An electrical box of about 13 kg is screwed to the frame at one end only. Its other end needs a stay to a rail behind it. The frame, rail included, is welded and coated before the box goes in.

Take the datum where the plane of the box's back meets the plane of the rail's top: y runs from the box toward the rail, z up, and x = 0 at the screw. The rail is 25.4 mm square tube with 4 mm corners, and its top reaches from y = 17.9 to 43.3. One M5 screw comes through the box's back from inside, at z = -29.1, heading along +y. Nobody can reach behind the box to hold a nut.

Reckon with half the box's weight, 65 N, in any direction. 150 a year.

One bent strip does it: a flat leg on the rail's top and a leg hanging down the box's back. It is S235, like the rail, so it is welded on and coated with the frame.

The strip is 24 mm wide and 3 mm thick. The rail's top is flat from y = 21.9, and holds the flat leg from there. The screw lies 21.9 mm short of that line and 30.6 mm below the middle of the leg, so 37.6 mm away. The worst pull is square to that distance, slanting up and toward the box: 65 x 37.6 = 2,440 N mm. The section modulus is 24 x 3² / 6 = 36 mm³, which gives 68 MPa, under a third of yield.

The flat leg ends at y = 38.6, just short of the rail's rounded edge. The 0.7 mm of flat metal beyond it is too little for an end weld, so the welds run along the leg's two sides, from y = 21.9 to its end. The hanging leg runs 12 mm past the screw. Its 7 mm hole takes an M5 rivet nut, which needs no second hand. The nut reaches 10 mm back, and the rail's face is 17.9 mm away. A laser cuts the blank, and one bend finishes the shape. The program gives that bend an inner radius equal to the strip's thickness, 3 mm, since its default of 1.5 mm may crack 3 mm S235.

CAD program (build123d, mm):

```python
"""Box stay. Holds the electrical box's back to the box rail. Its origin lies in the plane of the box's back, level with the rail's top; the screw is at x = 2, not 0."""

import math
from build123d import *

PX = (1, 0, 0)
PY = (0, 1, 0)
CUT = Mode.SUBTRACT
RIVET_HOLE = 7
TUBE = 25.4
FRAME_L = 711
PAD_T, CASTER_T, PLATE_T = 2, 8, 3
BASE_Z = PAD_T + CASTER_T
FLOOR_Z = BASE_Z + TUBE
END_X = FRAME_L / 2
IN_X = END_X - TUBE
CROSS_Z = (365, 642)
SHELF_TOP = CROSS_Z[0] + TUBE / 2
LEG = Vector(-74, -52, FLOOR_Z)
BOX_RAIL = Vector(0, LEG.Y - TUBE, SHELF_TOP + TUBE / 2)
BEND_R = 1.5
BOX_X, BOX_Y, BOX_Z = (32, IN_X - TUBE), (-242, -108), (232, 884)
BOX = Vector(sum(BOX_X) / 2, BOX_Y[1], sum(BOX_Z) / 2)
STAY_Z = 374


def rods(starts, way, d, length, mode=Mode.ADD):
    add([Solid.make_cylinder(d / 2, length, Plane(Vector(start), z_dir=way)) for start in starts], mode=mode)


def drill(starts, way, d, depth):
    rods(starts, way, d, depth, CUT)


def centre_line(points, radius):
    """Straights and tangent arcs through the corners."""
    corners, edges = [Vector(*tuple(p)[:3]) for p in points], []
    last = corners[0]
    for before, corner, after, given in zip(corners, corners[1:], corners[2:], points[1:]):
        r = (*given, radius)[3]
        back, on = (before - corner).normalized(), (after - corner).normalized()
        half = math.radians(back.get_angle(on)) / 2
        start, end = corner + back * (r / math.tan(half)), corner + on * (r / math.tan(half))
        middle = corner + (back + on).normalized() * (r / math.sin(half) - r)
        edges += [Edge.make_line(last, start), Edge.make_three_point_arc(start, middle, end)]
        last = end
    return [*edges, Edge.make_line(last, corners[-1])]


def folded(points, thickness, way, width, radius=BEND_R):
    """Sheet whose middle plane follows the corners, reaching width along way."""
    line = centre_line(points, radius + thickness / 2)
    start, across, along = line[0] @ 0, Vector(way).cross(line[0] % 0) * (thickness / 2), Vector(way) * width
    sweep(Face(Wire.make_polygon([start - across, start + across, start + across + along, start - across + along])), Wire(line))


with BuildPart() as stay:
    t, screw = PLATE_T, STAY_Z - SHELF_TOP - TUBE
    folded([(-10, BOX_RAIL.Y + 8 - BOX.Y, t / 2), (-10, t / 2, t / 2), (-10, t / 2, screw - 12)], t, PX, 24, t)
    drill([(2, 0, screw)], PY, RIVET_HOLE, t)

result = stay.part
```
